- Closes the front of a hung feed hopper (1500 kg of damp feed) and carries its drive and controls. 12 a year.
- Datum: midway between the auger axes; x right, z up, in mm.
- Augers at x ±276: seal housings with 170 spigots, five M8 screws on a 200 circle.
- Side walls, 5 thick, welded behind: outer faces at x ±564 at z 0, flared 17°, then upright at ±855 up to z 1060.
- Keel 80 square behind, at z −230.
- Gear case bars 940 × 35, welded in front at z ±310.
- Suspension: M16 bolts at (±794, 890) and (±756, 765), 22 kN in all.
- M8 screws: 420 × 420 about (−285, 715); 160 × 458 about (552, 704); (−592, 494 ±42).
- M6 screws: (−600, −100 and 600, 352); (29, 492 and 852); (440 and 664, 968); (84 and 244, 851); (−180, 405).
- A lashing hold on the right edge near z 410.

One flat plate can take all these fixings, so I laser-cut it from 10 mm S355 and tap it in a jig. Ten millimetres gives an M8 screw 1.25 diameters of thread, so cabinet, inverter and seal housings need no nuts inside the feed space. The suspension is easy on it: 22 kN on four M16 bolts is 5.5 kN each, or 34 N/mm² on the hole's edge.

Along the flare the outline stands about 8 mm proud of the side walls, which leaves a ledge for a fillet weld outside. It runs down to z −327.5, level with the lower case bar's underside, so that the bar is backed over its full height. The foot is 944 mm wide for the 940 mm bar.

The auger holes are 170.4 mm, a close fit for the spigots. The lashing hold is an ear cut in one piece with the plate, 50 mm out from the right edge. A 25 mm hole at (725, 410) takes the hook or shackle and leaves 13.5 mm of steel to the ear's outer edge. On a plain ear a hook finds nothing to catch, and a strap pulled down slides off the sloping top. The wall is painted with the hopper after welding.

The model, in CadQuery:

```python
"""Front wall. Origin midway between the augers, in the face toward the feed; y is up (the brief's z), and z points out to the front.
The heights in the constants and in edge_x count from the floor, 620 below the augers. A lashing ear stands out on the right."""

from math import cos, radians, sin, tan
import cadquery as cq

RIM_HALF = 875
RIM_Z = 1610
FLARE = 17
END_T = 10
WALL_T = 5
GEAR_MODULE = 6
GEAR_TEETH = 92
AUGER_X, AUGER_Z = GEAR_MODULE * GEAR_TEETH / 2, 620
BAND_X = 850
SPIGOT_D = 170
FLANGE_PCD = 200
FLANGE_SCREWS = 5
BAR_T = 35
CASE_ROW = 310
BEAM = 70
BEAM_TOP = RIM_Z + BEAM
STRUT_X = 825
STRUT_BOLTS = (105, 235)
HANDLE_X = -592
HANDLE_Z = 1114
HANDLE_SCREWS = (-42, 42)
CABINET_X = -285
CABINET_Z = 1335
PANEL_SCREWS = 420
WALL_EARTH_AT = (-180, 1025)
LASHING_HOLE_D = 25  # in the ear, for a hook or shackle
LASHING_HOLE_AT = (725, 1030)
INVERTER_AT, INVERTER_SCREWS = (552, 1324), [(x, y) for x in (-80, 80) for y in (-229, 229)]
ROOF_Z = 1566
ROOF_SCREWS = (-112, 112)
INDICATOR_AT = (164, 1471)
INDICATOR_SCREWS = (-80, 80)
DUCT = 40
DUCT_Z = 972
RISER_X = 29
DUCT_SCREWS = (-600, -100, 600)
RISER_SCREWS = (120, 480)
SIDES = (1, -1)


def sind(angle):
    return sin(radians(angle))


def cosd(angle):
    return cos(radians(angle))


def tand(angle):
    return tan(radians(angle))


def polar(radius, angle):
    return radius * cosd(angle), radius * sind(angle)


def circle_of(diameter, count, start=90):
    return [polar(diameter / 2, start + 360 * k / count) for k in range(count)]


def grid_of(width, height):
    return [(a * width / 2, b * height / 2) for a in SIDES for b in SIDES]


def mirrored(half):
    """The corners of a whole outline from those of its right half."""
    return [*half, *[(-x, y) for x, y in reversed(half)]]


def edge_x(z):
    """Half the width of the end walls at height z."""
    return RIM_HALF - (RIM_Z - z) * tand(FLARE)


STRUT_HOLES = [(side * (STRUT_X - s * sind(FLARE)), RIM_Z - s * cosd(FLARE) - AUGER_Z) for side in SIDES for s in STRUT_BOLTS]
AUGER_AXES = [(side * AUGER_X, 0) for side in SIDES]
FLANGE_HOLES = [(ax + x, ay + y) for ax, ay in AUGER_AXES for x, y in circle_of(FLANGE_PCD, FLANGE_SCREWS)]
WALL_M8 = ([(CABINET_X + x, CABINET_Z + z) for x, z in grid_of(PANEL_SCREWS, PANEL_SCREWS)]
           + [(INVERTER_AT[0] + x, INVERTER_AT[1] + z) for x, z in INVERTER_SCREWS] + [(HANDLE_X, HANDLE_Z + z) for z in HANDLE_SCREWS])
DUCT_HOLES = [(x, DUCT_Z) for x in DUCT_SCREWS] + [(RISER_X, DUCT_Z + DUCT / 2 + z) for z in RISER_SCREWS]
ROOF_HOLES = [(INVERTER_AT[0] + x, ROOF_Z + 22) for x in ROOF_SCREWS]
WALL_M6 = [*DUCT_HOLES, *ROOF_HOLES, WALL_EARTH_AT] + [(INDICATOR_AT[0] + x, INDICATOR_AT[1]) for x in INDICATOR_SCREWS]

foot = AUGER_Z - CASE_ROW - BAR_T / 2
corners = mirrored([(edge_x(foot), foot), (RIM_HALF, RIM_Z), (BAND_X + WALL_T, BEAM_TOP)])
ear_low, ear_high = (edge_x(990) + 50, 975), (edge_x(1085) + 50, 1070)
corners[1:1] = [(edge_x(990), 990), ear_low, ear_high, (edge_x(1085), 1085)]

wall = (
    cq.Workplane("XY", origin=(0, -AUGER_Z, 0))
    .polyline(corners).close()
    .extrude(END_T)
    # the outer corners of the ear
    .edges("|Z")
    .edges(cq.selectors.BoxSelector(
        (ear_low[0] - 1, ear_low[1] - AUGER_Z - 1, 0),
        (ear_high[0] + 1, ear_high[1] - AUGER_Z + 1, END_T),
    ))
    .fillet(10)
)
wall = (
    wall.faces(">Z").workplane(origin=(0, 0, 0))
    .pushPoints(AUGER_AXES).hole(SPIGOT_D + 0.4)
    .pushPoints(FLANGE_HOLES).hole(8)
    .pushPoints(STRUT_HOLES).hole(17.5)
)
wall = (
    wall.faces(">Z").workplane(origin=(0, -AUGER_Z, 0))
    .pushPoints(WALL_M8).hole(8)
    .pushPoints(WALL_M6).hole(6)
    .pushPoints([LASHING_HOLE_AT]).hole(LASHING_HOLE_D)
)

result = wall
```
